The operating mechanism sits between two steel plates, 4 mm thick, with 84 mm between their inner faces. This piece ties their lower ends together and holds them against the front of the pole case.

Taking the left plate's inner face and the case's front as datum: an M6 bolt comes through the case 60 mm from the plate and stands 9.4 mm proud. Each plate has a 6.6 mm hole level with that bolt and 8 mm in front of the case. The closing springs' seat leaves 25 mm of depth in front of the case.

In a fault the three pole drives push the plates away from the case with an estimated 3 × 2.5 kN. They do so 25 mm below the upper fixing, which lies 187 mm above this one. That leaves 7.5 × 25 / 187 = 1.0 kN here. One for each breaker, 1,200 a year.

This is a spacer, a tie and a nut in one, so a length of 16 mm square bar does it. The bar is sawn to 84 mm, which sets the distance between the plates, then drilled and tapped in a jig. The square section lies flat on the case, and its middle falls 8 mm in front, in line with the plates' holes.

Each end has an M6 thread 12 mm deep for a screw through the plate. The case bolt screws into a cross thread 60 mm from the left end, and all 9.4 mm of its projection engage. Between this thread and the nearer end thread 9 mm of steel remain.

The bar is weakest at the cross thread. Even if the farther plate pulled with the whole 1.0 kN, the stress would be 1,000 × 62 / 427 mm³ = 145 MPa. Mild steel yields at 235, so nothing stronger is needed. Zinc plating keeps off rust.

The part in build123d (millimetres):

```python
"""Mechanism bar. The left plate's inner face lies on x = 16, the case's front on y = 8, and the case bolt's axis on z = 0."""

from math import dist
from build123d import *

def about(middle, size):
    return middle - size / 2, middle + size / 2


ORIGIN = (0, 0)
POLE_PITCH = 152
MECH_X = 58
MECH_W = 84
MECH_L, MECH_R = about(MECH_X, MECH_W)
CUT = Mode.SUBTRACT
AXES = {"x": Vector(1, 0, 0), "y": Vector(0, 1, 0), "z": Vector(0, 0, 1)}
VIEWS = {"x": Plane.YZ, "y": Plane.XZ, "z": Plane.XY}
THROUGH = (-600, 600)


def view(axis, at):
    return Plane(AXES[axis] * at, VIEWS[axis].x_dir, VIEWS[axis].z_dir)


def pull(sketch, axis, span, mode):
    extrude(sketch.sketch, amount=span[1] - span[0], dir=AXES[axis], mode=mode)


def outline(corners):
    """A face through corners (u, v) or (u, v, radius)."""
    if sum(a[0] * b[1] - b[0] * a[1] for a, b in zip(corners, [*corners[1:], corners[0]])) < 0:
        corners = corners[::-1]
    with BuildSketch() as face:
        Polygon(*[c[:2] for c in corners], align=None)
        for radius in sorted({c[2] for c in corners if len(c) > 2}):
            spots = [c[:2] for c in corners if c[2:] == (radius,)]
            fillet([v for v in face.vertices() if any(dist((v.X, v.Y), s) < 1e-4 for s in spots)], radius)
    return face.sketch


def oblong(u, v, radius=0):
    return [(a, b, radius) if radius else (a, b) for a, b in ((u[0], v[0]), (u[1], v[0]), (u[1], v[1]), (u[0], v[1]))]


def prism(axis, span, *outlines, mode=Mode.ADD):
    faces = [outline(corners) for corners in outlines]
    with BuildSketch(view(axis, span[0])) as sketch:
        add(faces)
    pull(sketch, axis, span, mode)


def block(x, y, z, mode=Mode.ADD):
    prism("z", z, oblong(x, y), mode=mode)


def rounds(axis, span, d, centres=(ORIGIN,), mode=Mode.ADD):
    with BuildSketch(view(axis, span[0])) as sketch:
        with Locations(*centres):
            Circle(d / 2)
    pull(sketch, axis, span, mode)


def holes(axis, d, centres=(ORIGIN,), span=THROUGH):
    rounds(axis, span, d, centres, CUT)


with BuildPart() as bar:
    block((MECH_L, MECH_R), about(0, 16), about(0, 16))
    for span in ((MECH_L, MECH_L + 12), (MECH_R - 12, MECH_R)):
        holes("x", 6, span=span)
    holes("y", 6, [(POLE_PITCH / 2, 0)])

result = bar.part
```
